- Closes the lower part of a machine's side opening, under a light curtain whose housing starts 545 mm above the floor and whose lowest beam is at 565 mm. A housing on each post reaches 51 mm into the opening, on a 6 mm strip that starts at 510 mm.
- Behind the opening a lift table's deck moves up and down, 430 mm inward of the guard's face.
- The opening lies between two steel posts whose facing sides are 1,680 mm apart.
- Datum: the outer face of the rear post, with which the guard should be flush. The front post's outer face lies 30 mm further inward. On both posts' facing sides there are M6 threads 55 mm inward of the datum, at heights of 120 and 430 mm.
- Trolleys and boots hit it. Two 30 mm square tubes, 1,670 mm long, will be welded behind it to take the blows, with their middles 30 mm from its lower and upper edges.
- The floor is swept underneath, so leave about 50 mm.
- It must come off with hand tools. Six a year.

The guard's flanges run from 50 to 500 mm above the floor. That leaves room for a broom below and 10 mm to the strips above. A face that ended at 500 mm too would leave 65 mm to the light curtain's lowest beam: an arm gets through there unseen and reaches the table's deck. So the face rises to 540 mm above the floor from 15 mm off each post, 5 mm short of the curtain's housings, and to 550 mm from 55 mm off each post, which leaves no more than 15 mm open there. The upper tube rises with it, its middle to 520 mm above the floor, level with the strips: the tubes' designer is asked to cut it to 1,650 mm, so that its ends clear them. An arm also fits through the 50 mm below, which the broom needs: before the machine runs, the deck's lower rim must get a trip edge toward the opening, which stops the deck going down when it is touched. The table's designer is asked for it, along the whole 1,600 mm of that side. The model below shows neither the tubes nor the trip edge.

It is one piece of 2 mm DC01, laser cut and folded into a shallow channel. The tubes behind take the kicks, so the sheet only has to bridge between them. The face is 1,680 mm wide and 500 mm high, and steps down to 450 mm at the posts. At each end a 75 mm flange turns inward and lies against the post; at the front post its outer 30 mm stands proud. It reaches 20 mm past the screw line, enough for an M6 head.

Two 7 mm holes in each flange, 310 mm apart, give the M6 screws 1 mm of float. The width is drawn without play between the posts, so the shop should fold it to the low side of its tolerance. Four screws free the whole guard for cleaning.

CAD program (CadQuery, mm):

```python
"""Low guard, drawn on its side: x points up from its lower edge, 50 above the floor, y runs from the front post to the rear post, and z points out of the machine from the rear post's outer face."""

import cadquery as cq

SIDES = (-1, 1)
CLEAR = {5: 5.5, 6: 6.6, 8: 9, 10: 11, 12: 13.5, 14: 15.5, 16: 18}  # clearance holes, ISO 273 medium, but 0.5 wider for M16
BIG = (200, 200, 6)
MID = (150, 150, 6)
SHEET = 2
NEAR = (100, 100)
CURTAIN_POST = (45, 1955)
HALF, MID_HALF = BIG[0] / 2, MID[0] / 2
OPENING = (NEAR[1] + HALF, CURTAIN_POST[1] - MID_HALF)
LOW_GUARD_X, LOW_GUARD_H, LOW_GUARD_FLANGE, LOW_GUARD_PITCH = -30, 450, 75, 310
LOW_GUARD_STEPS = ((15, 40), (55, 50))  # off each post, and above the flanges: the face rises under the light curtain's housings, and further between them
OPENING_SCREW_X = 25

LOW_GUARD_MOUTHS = [((LOW_GUARD_H + s * LOW_GUARD_PITCH) / 2, LOW_GUARD_X - OPENING_SCREW_X) for s in SIDES]
LOW_GUARD_L = OPENING[1] - OPENING[0]

# Sheet bent about lines along x, with an inner radius of its own thickness
inside = (
    cq.Workplane("XY", origin=(0, SHEET, -LOW_GUARD_FLANGE))
    .box(LOW_GUARD_H, LOW_GUARD_L - 2 * SHEET, LOW_GUARD_FLANGE - SHEET, centered=False)
    .edges("|X and >Z")
    .fillet(SHEET)
)
guard = (
    cq.Workplane("XY", origin=(0, 0, -LOW_GUARD_FLANGE))
    .box(LOW_GUARD_H, LOW_GUARD_L, LOW_GUARD_FLANGE, centered=False)
    .edges("|X and >Z")
    .fillet(2 * SHEET)
    .cut(inside)
)

for off, rise in LOW_GUARD_STEPS:
    guard = guard.union(
        cq.Workplane("XY", origin=(LOW_GUARD_H, LOW_GUARD_L / 2, -SHEET))
        .box(rise, LOW_GUARD_L - 2 * off, SHEET, centered=(False, True, False))
    )

# Screw holes through both flanges
holes = (
    cq.Workplane("XZ")
    .pushPoints(LOW_GUARD_MOUTHS)
    .circle((CLEAR[6] + 0.4) / 2)
    .extrude(-LOW_GUARD_L)
)

result = guard.cut(holes)
```
